- A desktop plotter stands on four of these, one under each frame corner, and must not slide or mark the desk.
- It fastens to the flat underside of a 20 mm wide aluminium rail, centred 12.5 from the rail's end. The rail's slot takes an M5 nut whose thread ends 5 above that face.
- Moving wheels nearby hang 2 below the rail's underside and must clear the desk by at least 5.
- Because of those wheels the foot may be at most 27 across.
- Load: up to 17 N down, with the head over one corner; small sideways forces as the head reverses.
- No metal may touch the desk.
- Dry indoor use, 8,000 a year.

Grip and a soft sole call for rubber, and a small round shape suits a simple two-part press mould that parts at the top face.

The foot is 8 high, which puts the wheels 6 above the desk. It is 25 across at the rail and 22 at the sole, so the sides taper and release from the mould.

An M5 × 8 button screw holds it through a 3 mm web. That leaves 5 of screw above the web, which just reaches the end of the nut's thread. The head sits in a recess 5 deep and 12 across at the mouth. It is 2.75 high, so it stays 2.25 above the desk.

The ring that touches the desk has about 210 mm², so 17 N gives 0.08 MPa and the rubber hardly compresses. The sole's outer edge is rounded to 1.

CAD program (CadQuery, mm):

```python
"""Foot. The sole lies on z = 0, and the rail's underside on z = 8."""

import cadquery as cq

FOOT_D, FOOT_SOLE_D, FOOT_H = 25, 22, 8
FOOT_RECESS_D, FOOT_WEB = 12, 3
M5_CLOSE = 5.3

section = [
    (FOOT_RECESS_D / 2, 0),
    (FOOT_SOLE_D / 2, 0),
    (FOOT_D / 2, FOOT_H),
    (M5_CLOSE / 2, FOOT_H),
    (M5_CLOSE / 2, FOOT_H - FOOT_WEB),
    (FOOT_RECESS_D / 2 - 0.25, FOOT_H - FOOT_WEB),
]

foot = (
    cq.Workplane("XZ")
    .polyline(section)
    .close()
    .revolve(360, (0, 0, 0), (0, 1, 0))
    .faces("<Z")
    .edges(cq.selectors.RadiusNthSelector(-1))
    .fillet(1)
)

result = foot
```
